This is the moving half of a drone arm's folding joint. Datum: where hinge axis and arm axis cross; x runs outward.

The fixed fork's cheeks are 21 mm apart, with a 0.5 mm washer each side. Its slot has a wall 10 mm beside the arm axis, which stops the opened arm; the arm folds the other way by up to 108.5 degrees. Two 5 mm shoulder screws with M3 ends seat 10 mm above and below the arm axis. From x = 25 the fork ends.

A locking sleeve covers x = 6 to 46 on a taper of 3 degrees a side, 31.6 mm across at x = 6. It has two opposed lugs at its inner end, 13.5 mm from the axis, 8 mm wide and 2.8 to 4.2 mm long; their outer faces slope at 10 degrees and run on ramps in the fork. Unlocked by a quarter turn, it slides 29 mm outward and must stay captive. It is put on from the outer end.

The arm tube, 22 mm outside, starts at x = 27 with a 3 mm notch. A 6 mm harness passes through. Thrust is 40 N at x = 314. 80,000 a year.

The harness settles the shape: it has to cross the hinge, so the tongue is hollow. It is 20 mm high, with a window that leaves two cheeks about 4 mm thick, each with a 4 mm hole for an M3 insert. The tongue's flat side meets the slot wall as the open stop, and its end narrows to swing inside the fork.

Beyond the fork the body is round and continues the 3 degree taper, so the locked sleeve, and not the screws, carries the 40 N × 314 mm = 12.6 N m. Two flats, 13.3 mm from the axis, let the unlocked lugs slide; they end in a step that keeps the sleeve captive. Two more flats, a quarter turn round, run right through and let the sleeve on at assembly.

The tube's socket is 22 mm deep, one tube diameter, with 0.1 mm for glue all round and a 3 mm key for the notch. PA6-GF30 is moulded with one slide for the socket and one for the window.

CAD program (CadQuery, mm):

```python
"""Knuckle. Here x = 0 lies 19 mm inboard of the hinge axis, so x is the brief's x plus 19; z runs along the hinge axis, and the arm folds toward +y."""

from math import radians, tan
import cadquery as cq

TUBE_D = 22
TUBE_FROM = 46
JOINT_D = 30
PIN_X = 19
JOINT_X = 44
KNUCKLE_END = 68
TONGUE = 20
SLEEVE_X = 25
SLEEVE_L = 40
SLEEVE_TRAVEL = 29
CONE_D = 31.6
CONE = 3
LUG_R = 13.5
LUG_L = 3
RAMP = 10
TUBE_KEY = 3


def cone_r(x):
    """The radius at x of the one cone on which the sleeve seats over fork and knuckle."""
    return CONE_D / 2 - (x - SLEEVE_X) * tan(radians(CONE))


def ramp_x(y):
    """The sloped outer face of the locked sleeve's upper lug, y across the lug."""
    return SLEEVE_X + LUG_L + y * tan(radians(RAMP))


def lug_lane(x0, x1, angle):
    """A flat along which a lug slides."""
    flat = [(LUG_R - 0.2, 0), (LUG_R - 0.35, 10), (JOINT_D, 10), (JOINT_D, -10), (LUG_R - 0.35, -10)]
    lane = cq.Workplane("YZ", origin=(x0, 0, 0)).polyline(flat).close().extrude(x1 - x0)
    return lane.rotate((0, 0, 0), (1, 0, 0), angle)


def knuckle_window(start=0):
    end = PIN_X + 14
    h = (TONGUE - 8.4) / 2
    h_start = h + (end - start) * tan(radians(0.6))
    side = [(start, -h_start), (end, -h), (end, h), (start, h_start)]
    return cq.Workplane("XZ").polyline(side).close().extrude(20, both=True)


def turned(profile):
    """A profile in x and radius, revolved about the x axis."""
    return cq.Workplane("XY").polyline(profile).close().revolve(360, (0, 0, 0), (1, 0, 0))


r = JOINT_D / 2
ears = (
    cq.Workplane("XY")
    .polyline([(PIN_X - 6.5, -5), (JOINT_X + 2, -16), (JOINT_X + 2, 16), (PIN_X - 6.5, 5)])
    .close()
    .extrude(r, both=True)
    .edges("|Z and <X")
    .fillet(5)
)
knuckle = (
    cq.Workplane("YZ", origin=(PIN_X - 7, 0, 0))
    .rect(TONGUE, TONGUE)
    .extrude(JOINT_X - PIN_X + 8)
    .edges("|X")
    .fillet(6)
    .intersect(ears)
)

stop = ramp_x(4) + SLEEVE_TRAVEL  # this step keeps the sleeve captive
seat = [(x, cone_r(x)) for x in (JOINT_X + 1, SLEEVE_X + SLEEVE_L)]
knuckle = knuckle.union(
    turned([(JOINT_X + 0.2, 0), (JOINT_X + 0.2, 12.4), *seat, (KNUCKLE_END, 12.4), (KNUCKLE_END, 0)])
)
for angle in (0, 180):
    knuckle = knuckle.cut(lug_lane(JOINT_X, stop, angle))
for angle in (90, 270):
    knuckle = knuckle.cut(lug_lane(JOINT_X, KNUCKLE_END, angle))  # the sleeve goes on by these, before the fork is fitted
knuckle = knuckle.cut(knuckle_window())

# tube socket with its lead-in, and the drafted bore behind it
bore_end = PIN_X + 14
socket_r = TUBE_D / 2 + 0.1
mouth_r = TUBE_D / 2 + 0.5
bore = turned(
    [
        (bore_end, 0),
        (bore_end, 7.5 - (TUBE_FROM - bore_end) * tan(radians(2))),
        (TUBE_FROM, 7.5),
        (TUBE_FROM, socket_r),
        (KNUCKLE_END - (mouth_r - socket_r) / tan(radians(30)), socket_r),
        (KNUCKLE_END, mouth_r),
        (KNUCKLE_END, 0),
    ]
)
key = (
    cq.Workplane("YZ", origin=(TUBE_FROM, 0, 0))
    .center(TUBE_D / 2 - 0.2, 0)
    .rect(2, TUBE_KEY)
    .extrude(TUBE_KEY - 0.2)
)
knuckle = knuckle.cut(bore).union(key)  # clocks the tube
knuckle = knuckle.cut(cq.Workplane("XY").center(PIN_X, 0).circle(2).extrude(r, both=True))

result = knuckle
```
